A crawler's wheel is held on its axle by one M6 cap screw, with a 10 mm head, in the axle's end. The washer passes the screw's clamping force to the wheel hub.
- Hub: aluminium, 15 mm bore, with a flat face at the bottom of a recess 23 mm in diameter and 8.5 mm deep. The bore's keyway, 5 mm wide and reaching 9.8 mm from the axis, runs out through that face.
- The axle ends 1 mm below that face and must not be touched.
- Side load on the wheel: up to 260 N, either way.
- Exposed to water and garnet slurry.
- 400 a year.

The screw head is smaller than the hub's bore, and a plain M6 washer, 12 mm across, would drop into it too. This one is 22 mm across, which leaves 0.5 mm all round in the recess and a 3.2 mm wide ring of contact outside the bore. Only at the keyway is it narrower: 0.9 mm at the middle and 0.6 mm at the keyway's two corners.

It is 3 mm thick, since it has to bridge from the 10 mm head to the 15 mm bore. The hole is 6.6 mm, the normal clearance for M6.

I turn it from 303 stainless bar and part it off; broken edges of 0.3 mm keep it from cutting into the aluminium. Flat on both faces, it fits either way round.

The model, in CadQuery:

```python
"""Axle washer."""

import cadquery as cq

CLEAR = {2.5: 2.9, 3: 3.4, 4: 4.5, 5: 5.5, 6: 6.6}  # ISO 273 medium
AXLE_WASHER_D = 22
AXLE_WASHER_T = 3
EDGE = 0.3

result = (
    cq.Workplane("XY")
    .circle(AXLE_WASHER_D / 2)
    .circle(CLEAR[6] / 2)
    .extrude(AXLE_WASHER_T)
    .faces("<Z or >Z")
    .edges()
    .chamfer(EDGE)
)
```
